The barrel is the body of an enlarger lens and carries everything else. Heights are in mm over the lens's rear face; angles run anticlockwise seen from the front.

- Lens board: M46 × 0.75, seat at 16.
- Two glass cells: M41 × 0.5, pilots 41.38 across and 1.2 long, seats at 7.7 and 37.6. The rear cell's nose reaches 18.9.
- Iris: twelve 1.4 pins evenly from 0° on radius 17.7, entering 1.4 below a floor at 20.55. Keep 25 across open.
- Iris-driving ring: 39.3 across; its 40.3 collar hangs at 32.2.
- Aperture ring: bore 43.6 from 34.3 to 37.6, 44.6 below; underside at 30.2.
- Its screw tip, 1.5 across at height 31.9, turns from 59.5° to 136.5° and stops there under 2 N·m.
- Click ball: 2 across, centred at 29.4, radius 23.35, 185°. Spring: 2 across, 4.4 free, 3.4 fitted.
- Index: 287.5°, height 31.9, read through a window in the aperture ring, open from its underside up to 33.4.

Keep it light. 1,000 a year.

Everything locates on this piece, so I turn it in one from brass C360 tube, in two chuckings. Black lacquer covers all but threads, pilots, seats and journals.

A 1.4 mm web at 19.15 to 20.55 carries twelve 1.5 mm pivot holes and clears the rear cell's nose by 0.25 mm. Its throat is 25.2 mm wide.

The 55.5 mm band gives the board its shoulder. Hollowing it to a 1.25 mm wall on both sides of the web saves 5.5 cm³, or 47 g.

The neck's bore is 39.4 mm, with a step at 32.2 for the collar. Outside, the journal is 43.54 mm, which leaves 0.03 mm of radial play.

The drive slot is 2 mm high. Its ends are drilled round and placed so that the screw's tip meets them at the required angles. A blind hole 2.1 mm wide and 4.7 mm deep takes the whole free spring. The index is a drilled 0.8 mm dot.

The part in CadQuery (millimetres):

```python
"""Barrel."""

from math import cos, degrees, radians, sin, sqrt, tan
import cadquery as cq

IRIS_Z = 21
EDGE, SMALL_EDGE = 0.3, 0.2  # chamfers on edges and thread starts
RUN = 0.03  # radial play of what turns, taken off the inner piece
RELIEF_IN = 0.2
RELIEF_IN_W = 1.3
MOUNT_R, MOUNT_LEAD = 23, 0.5  # metric fine thread M46 x 0.75 for the lens board, masked from the lacquer
MOUNT_RELIEF_W = 1.5
MOUNT_RELIEF = 0.6
MOUNT_Z, BAND_Z, SLOPE_Z, SHOULDER_Z = 7.7, 16, 25, 30
BAND_R, SKIRT_R = 27.75, 24.75
NECK_R, NECK_STEP_Z = 22.1, 33.6  # behind the window the neck is lacquered and dry, and touches nothing
JOURNAL_R, NECK_Z = 21.8, 37.6  # the greased journal lies above window and drive slot
CELL_THREAD_R, FRONT_THREAD_Z, REAR_THREAD_Z = 20.5, 33.5, 13.2  # M41 x 0.5
PILOT_R = 20.7
PILOT_L = 1.2
BORE_R, CHAMBER_T, PLATE_T, THROAT_R = 19.7, 0.9, 1.4, 12.6
HOLLOW_R, HOLLOW_LOW_Z, HOLLOW_TOP_Z = 26.5, 17.2, 24.4  # the band is hollow on both sides of the web
FLOOR_Z = IRIS_Z - CHAMBER_T / 2
WEB_Z = FLOOR_Z - PLATE_T
SLOT_Z, SLOT_W = 31.8, 2  # the drive slot clears the screw's tip above and below
INDEX_ANGLE, INDEX_D = 287.5, 0.8  # index dot on the neck, read through the window
END_PLAY = 0.2
SKIRT_Z = SHOULDER_Z + END_PLAY
DOT_DEPTH = 0.3
CLICKS = (0, 11, 28, 41, 55, 66, 76)  # the ring's turn to f/4.5, 5.6, 8, 11, 16, 22 and 32
TRAVEL, OVERRUN = CLICKS[-1], 0.5  # the stops lie just beyond the first and last click
BLADES = 12
PIVOT_R = 17.7
PIVOT_D = 1.5
COLLAR_Z = FRONT_THREAD_Z - RELIEF_IN_W
DRIVE_ANGLE = 60
DRIVE_Z = 31.9
TIP_D = 1.5
CLICK_ANGLE, CLICK_R, CLICK_HOLE_D, BALL_D, DIMPLE_D, DIMPLE_RAMP = 185, 23.35, 2.1, 2, 1.2, 30
SPRING_D = 2
SPRING_WIRE = 0.3
SPRING_L = 3.4
DIMPLE_DEPTH = DIMPLE_D / 2 * tan(radians(DIMPLE_RAMP))
BALL_Z = SKIRT_Z + DIMPLE_DEPTH - BALL_D / 2 / cos(radians(DIMPLE_RAMP))
SPRING_Z = BALL_Z - sqrt(BALL_D**2 - (SPRING_D - 2 * SPRING_WIRE) ** 2) / 2 - SPRING_L


def polar(r, angle, z=0):
    return r * cos(radians(angle)), r * sin(radians(angle)), z


def radial(r, angle, z):
    """A plane at radius r that faces away from the lens's axis; its x is level."""
    return cq.Plane(origin=polar(r, angle, z), xDir=polar(1, angle + 90), normal=polar(1, angle))


SLOT_INSET = degrees(sqrt((SLOT_W - TIP_D) ** 2 / 4 - (DRIVE_Z - SLOT_Z) ** 2) / NECK_R) - OVERRUN
SLOT_FROM, SLOT_TO = DRIVE_ANGLE + SLOT_INSET, DRIVE_ANGLE + TRAVEL - SLOT_INSET


def pilot_bore(face, way):
    """The mouth of the barrel at an end face, down to the start of the cell's thread."""
    floor = face + way * (PILOT_L + SMALL_EDGE)
    return [(PILOT_R + SMALL_EDGE, face), (PILOT_R, face + way * SMALL_EDGE), (PILOT_R, floor), (CELL_THREAD_R, floor)]


journal, relief = JOURNAL_R - RUN, CELL_THREAD_R + RELIEF_IN
profile = [
    *reversed(pilot_bore(MOUNT_Z, 1)), (MOUNT_R - MOUNT_LEAD, MOUNT_Z), (MOUNT_R, MOUNT_Z + MOUNT_LEAD),
    (MOUNT_R, BAND_Z - MOUNT_RELIEF_W), (MOUNT_R - MOUNT_RELIEF, BAND_Z - MOUNT_RELIEF_W),
    (MOUNT_R - MOUNT_RELIEF, BAND_Z), (BAND_R - EDGE, BAND_Z), (BAND_R, BAND_Z + EDGE),
    (BAND_R, SLOPE_Z), (SKIRT_R, SHOULDER_Z), (NECK_R, SHOULDER_Z), (NECK_R, NECK_STEP_Z),
    (journal, NECK_STEP_Z), (journal, NECK_Z - SMALL_EDGE), (journal - SMALL_EDGE, NECK_Z),
    *pilot_bore(NECK_Z, -1), (CELL_THREAD_R, FRONT_THREAD_Z), (relief, FRONT_THREAD_Z), (relief, COLLAR_Z),
    (BORE_R + SMALL_EDGE, COLLAR_Z), (BORE_R, COLLAR_Z - SMALL_EDGE), (BORE_R, HOLLOW_TOP_Z),
    (HOLLOW_R, HOLLOW_TOP_Z), (HOLLOW_R, FLOOR_Z), (THROAT_R, FLOOR_Z), (THROAT_R, WEB_Z), (HOLLOW_R, WEB_Z),
    (HOLLOW_R, HOLLOW_LOW_Z), (relief, HOLLOW_LOW_Z), (relief, REAR_THREAD_Z), (CELL_THREAD_R, REAR_THREAD_Z),
]
barrel = cq.Workplane("XZ").polyline(profile).close().revolve(360, (0, 0, 0), (0, 1, 0))

# pivot holes
barrel = barrel.cut(
    cq.Workplane("XY", origin=(0, 0, FLOOR_Z))
    .polarArray(PIVOT_R, 0, 360, BLADES)
    .circle(PIVOT_D / 2)
    .extrude(-PLATE_T)
)

# drive slot
barrel = barrel.cut(
    cq.Workplane("XZ")
    .moveTo((THROAT_R + SKIRT_R) / 2, SLOT_Z)
    .rect(SKIRT_R - THROAT_R, SLOT_W)
    .revolve(SLOT_TO - SLOT_FROM, (0, 0, 0), (0, 1, 0))
    .rotate((0, 0, 0), (0, 0, 1), SLOT_FROM)
)
for angle in (SLOT_FROM, SLOT_TO):  # its ends are the stops
    barrel = barrel.cut(
        cq.Workplane(radial(NECK_R, angle, SLOT_Z)).circle(SLOT_W / 2).extrude(-(NECK_R - THROAT_R))
    )

barrel = barrel.cut(
    cq.Workplane("XY", origin=polar(CLICK_R, CLICK_ANGLE, SHOULDER_Z))
    .circle(CLICK_HOLE_D / 2)
    .extrude(-(SHOULDER_Z - SPRING_Z))
)
barrel = barrel.cut(
    cq.Workplane(radial(NECK_R, INDEX_ANGLE, DRIVE_Z)).circle(INDEX_D / 2).extrude(-DOT_DEPTH)
)

result = barrel
```
